Behind a car's door lock, something must turn the key's rotation into an up or down push on a rod: at least 12 mm each way from 45 degrees of turn. It sits on the lock's tail, 8 mm round with two flats 5.2 mm apart, and an E-clip will hold it there. The rod's snap-in clip needs a 6 mm eye in metal 2 mm thick. On the side away from the rod a fixed lug, 5 mm wide, stands 12 to 14.4 mm from the axis and must stop the turn at 45 degrees either way. The two legs of a centring spring stand 5.2 mm apart beside that lug, at up to 4.6 mm below the lever; the lever has to carry one of them along, 9 to 11 mm from the axis. A forced key brings 1.5 N m. Damp and salty; 100,000 a year.

Everything here can come out of one flat blank with one bend, so it is a progressive-die part in 2 mm mild steel, DC01, zinc plated. The clip sets the thickness.

The eye is 21 mm from the axis: 21 x sin 45° = 14.8 mm of rod travel each way, with some left for play. There are 3 mm of metal round the eye.

The hole copies the tail with 0.2 mm of play, so the flats carry the torque. On the other side two horns spread out, with their edges set so that each lies flat on the lug's side at 45 degrees. They bear on it out to 13.6 mm from the axis. A forced key presses there with 1,500 / 12.8 = 117 N.

Between the horns a tang 5.2 mm wide is bent down at 9 to 11 mm from the axis. It hangs 6 mm below the lever, so it reaches both legs of the spring.

The model, in CadQuery:

```python
"""Key lever."""

import math

import cadquery as cq

LEVER_T = 2
EYE_R = 6
EYE_D = 6
STEM_D = 8
STEM_AF = 5.2
STOP_W = 5
STOP_R1 = 14.4
KEY_TURN = 45
LEVER_L = 21
LEVER_W = 29
TANG_X = 9
TANG_W = 5.2
TANG_L = 6
TANG_R = 1


def rounded(corners):
    """A plate through corners (x, y) or (x, y, radius)."""
    plate = cq.Workplane("XY").polyline([c[:2] for c in corners]).close().extrude(LEVER_T)
    for x, y, radius in (c for c in corners if len(c) == 3):
        corner = cq.selectors.NearestToPointSelector((x, y, LEVER_T / 2))
        plate = plate.edges("|Z").edges(corner).fillet(radius)
    return plate


def mirrored(half):
    """Corners above the x axis, followed by their images below it."""
    return half + [(x, -y, *r) for x, y, *r in half[::-1] if y]


def horn(s):
    """The point at s along the horn's edge, turned with the key."""
    a = math.radians(KEY_TURN)
    return (
        s * math.cos(a) - STOP_W / 2 * math.sin(a),
        s * math.sin(a) + STOP_W / 2 * math.cos(a),
    )


def stem_hole():
    flats = cq.Workplane("XY").rect(2 * STEM_D, STEM_AF + 0.2).extrude(LEVER_T)
    return cq.Workplane("XY").circle(STEM_D / 2 + 0.1).extrude(LEVER_T).intersect(flats)


# The key lever. Its horns meet the fixed lug.
lever_corners = mirrored([
    (TANG_X - TANG_R, TANG_W / 2),
    (6.5, TANG_W / 2, 1),
    (*horn(6.5), 1),
    (*horn(STOP_R1 + 0.5), 1),
    (5, LEVER_W / 2),
    (0, LEVER_W / 2),
    (-9, 7.5, 8),
    (-LEVER_L - EYE_R, EYE_R, 5.5),
])

eye = cq.Workplane("XY").center(-LEVER_L, 0).circle(EYE_D / 2).extrude(LEVER_T)

# The tang bends down from the lever's root
root = TANG_X - TANG_R
outer_r = TANG_R + LEVER_T
c45 = math.sqrt(0.5)
tang = (
    cq.Workplane("XZ")
    .moveTo(root, 0)
    .lineTo(root, LEVER_T)
    .threePointArc(
        (root + outer_r * c45, -TANG_R + outer_r * c45),
        (root + outer_r, -TANG_R),
    )
    .lineTo(TANG_X + LEVER_T, -TANG_L)
    .lineTo(TANG_X, -TANG_L)
    .lineTo(TANG_X, -TANG_R)
    .threePointArc((root + TANG_R * c45, -TANG_R + TANG_R * c45), (root, 0))
    .close()
    .extrude(TANG_W / 2, both=True)
)

result = rounded(lever_corners).cut(stem_hole()).cut(eye).union(tang)
```
